Behind the foot of a welding robot, a doorway 160 wide at its foot, 145 at its top and 217 high in a cast box has to be closed by something that also carries the arm's electrical fittings. From the middle of the doorway's lower edge, two M36 sockets with 50 mm flanges sit at ±40, 70 up; a turn counter hangs behind on two M4 screws at ±55, 28 up; and a 130 x 70 brake release board stands 10 behind, centred 165 up, with six buttons at 16 pitch 14 above its middle and a lamp at 54 across and 6 up. The cast face leans back 8 degrees, and all heights here run up along it; it is 250 wide at its foot, about 229 at its top and 266 high; spatter and dust reach it, buttons are pressed by thumb, and 20 a year are wanted.

Everything lies in one plane, so a flat plate does the job, and at this number the laser cuts outline and holes in one go. I choose S235, 3.04 mm thick and coated, because spatter would mark a plastic cover.

At 214 x 245 mm it laps the doorway by at least 27 mm at each side and by 28 mm at the top. Six M6 screws stand in that lap, at ±96 mm.

The sockets get 36.5 mm holes. Their flanges lie 30 mm apart.

The brake board hangs on six M3 posts, not four. The middle pair stops it bending when somebody presses a button halfway along. The buttons stand in 10 mm holes and the lamp shows through a 6 mm one, so nothing on the board has to fit tightly in the plate. A thumb does not pass a 10 mm hole, so the buttons must be 12.5 mm high, which ends them half a millimetre below the plate's front.

Left open, these seven holes would let metal dust and spatter through onto the board that releases the arm's brakes. So I cover all seven with one clear silicone sheet, 118 x 30 mm and 1 mm thick, glued on the front with silicone adhesive after coating. It reaches 8 mm past the outermost holes at each side and 7 mm above and below, which leaves just over 1 mm to the heads of the upper post screws. The thumb presses through it, and as the buttons end below the plate's front, the sheet doesn't rest on them. A sheet that spatter has burnt is peeled off and replaced.

CAD program (build123d, mm):

```python
"""Connector plate."""

from build123d import *

X, Y, Z = Vector(1, 0, 0), Vector(0, 1, 0), Vector(0, 0, 1)
CUT = Mode.SUBTRACT
CLEAR = {3: 3.4, 4: 4.5, 5: 5.5, 6: 6.6, 8: 9, 10: 11, 12: 13.5, 16: 17.5}  # ISO 273, medium
GUARD = 3.04
DOORWAY_HALF = 80
CONNECTOR_PLATE = (214, 245)
BOARD_HOLES = (120, 60)
BOARD_Z = 165
BUTTON_PITCH, BUTTON_Y = 16, 14
SOCKET_Z = 70
SOCKET_Y = 40
SOCKET_D = 36
COUNTER_Z = 28
COUNTER_SCREW = 55


def plane(at, way):
    """The plane through a point whose normal is way."""
    way = Vector(way).normalized()
    across = Y if abs(way.X) > 0.7 else X
    return Plane(origin=at, x_dir=across - way * across.dot(way), z_dir=way)


def grid(xs, ys, zs):
    many = lambda v: v if isinstance(v, (list, tuple, range)) else [v]
    return [Vector(x, y, z) for x in many(xs) for y in many(ys) for z in many(zs)]


def both(size):
    return (-size, size)


def shifted(points, by):
    return [p + by for p in points]


def outline(points):
    """A sketch through (x, y) points; a third number rounds that corner."""
    with BuildSketch(mode=Mode.PRIVATE) as sketch:
        flat = [p[:2] for p in points]
        clockwise = sum(a[0] * b[1] - a[1] * b[0] for a, b in zip(flat, flat[1:] + flat[:1])) < 0
        Polygon(*(flat[::-1] if clockwise else flat), align=None)
        for x, y, radius in (p for p in points if len(p) > 2):
            fillet(sketch.vertices().sort_by_distance((x, y, 0))[0], radius)
    return sketch.sketch


def rectangle(x0, x1, y0, y1, radius=0):
    return [(x, y, radius) if radius else (x, y) for x, y in ((x0, y0), (x1, y0), (x1, y1), (x0, y1))]


def prism(points, z0, z1, on=Plane.XY, mode=Mode.ADD):
    sketch = outline(points) if isinstance(points, list) else points
    return extrude(on.offset(z0) * sketch, z1 - z0, dir=on.z_dir, mode=mode)


def holes(points, way, d, depth):
    """Holes from the face whose normal is way."""
    with Locations(*(plane(p, way) for p in points)):
        Cylinder(d / 2, depth, align=(Align.CENTER, Align.CENTER, Align.MAX), mode=CUT)


PLATE_SCREWS = grid(both(DOORWAY_HALF + 16), (25, 125, 225), 0)
BOARD_SCREWS = grid((*both(BOARD_HOLES[0] / 2), 0), both(BOARD_HOLES[1] / 2), 0)
BOARD_POSTS = shifted(BOARD_SCREWS, Y * BOARD_Z)
BRAKE_BUTTONS = [((k - 2.5) * BUTTON_PITCH, BUTTON_Y) for k in range(6)]  # on the board, from its middle
BOARD_LAMP = (54, 6)
SOCKETS = grid(both(SOCKET_Y), SOCKET_Z, 0)
COUNTER_SCREWS = grid(both(COUNTER_SCREW), COUNTER_Z, 0)

width, height = CONNECTOR_PLATE
with BuildPart() as plate:
    prism(rectangle(-width / 2, width / 2, 0, height, 8), 0, GUARD)
    holes(PLATE_SCREWS, -Z, CLEAR[6], GUARD)
    holes(BOARD_POSTS, -Z, CLEAR[3], GUARD)
    holes(SOCKETS, -Z, SOCKET_D + 0.5, GUARD)
    holes(COUNTER_SCREWS, -Z, CLEAR[4], GUARD)
    holes([Vector(x, BOARD_Z + y, 0) for x, y in BRAKE_BUTTONS], -Z, 10, GUARD)  # a clear silicone sheet, glued on the front, covers these and the lamp's
    holes([Vector(*BOARD_LAMP) + Y * BOARD_Z], -Z, 6, GUARD)

result = plate.part
```
